A pole-mounted fuse holder swings up into its top contact and needs a guide, a stop and two anchors for a loadbreak tool, all carried by the downward end of a steel bracket, 24 mm wide and 6.35 mm thick. From the centre of that end face, the holder's axis stands 25 mm ahead when closed, and its 30 mm barrel enters from the front; an 8 mm wide bumper on it, 2 to 7 mm below the face, then stands 4 mm ahead and may travel only 1 to 2 mm further. The tool hooks over an 8 mm bar on either side, some 75 mm ahead and 40 mm out, pulls down with 100 N and must not slide off; 30,000 sets a year go outdoors.

One bent bar can do all three jobs, so I use a 7.94 mm round rod of S355, bent on a CNC machine and welded under the bracket's end. Rod and bracket are then hot-dip galvanised together, since bare steel would rust outdoors.

- **Stop:** the straight crossbar runs under the bracket, and its front leaves the bumper about 1.6 mm of overtravel.
- **Guide:** the two arms run forward 42 mm apart, which leaves 34 mm clear for the 30 mm barrel. They then spread to 84 mm and funnel a holder that comes in off centre.
- **Anchors:** each tip turns up and back, so the tool cannot slide off the front.

The tool's 100 N acts 78 mm ahead of the crossbar. On the rod's 49 mm³ that is about 160 MPa, against 355 MPa yield.

All six bends share a 12 mm centre-line radius, so one former makes them, and at least 12 mm of straight is left beside each for gripping. The ends are chamfered by 1 mm.

The model, in CadQuery:

```python
"""Hook rod. x points ahead and z up; the centre of the bracket's end face is at (123.5, 0, 65.97)."""

import cadquery as cq

HOOK_D, HOOK_R, HOOK_CHAMFER, HOOK = 7.938, 12, 1, [(122, 21, 62), (158, 21, 60.5), (200, 42, 75.5), (184.5, 48, 96.5)]
HOOK_PATH = [(x, -y, z) for x, y, z in HOOK[::-1]] + HOOK

points = [cq.Vector(*p) for p in HOOK_PATH]
path = cq.Wire.makePolygon(points).fillet(HOOK_R)

result = (
    cq.Workplane(cq.Plane(origin=points[0], normal=points[1] - points[0]))
    .circle(HOOK_D / 2)
    .sweep(path)
    .faces("%PLANE")
    .edges()
    .chamfer(HOOK_CHAMFER)
)
```
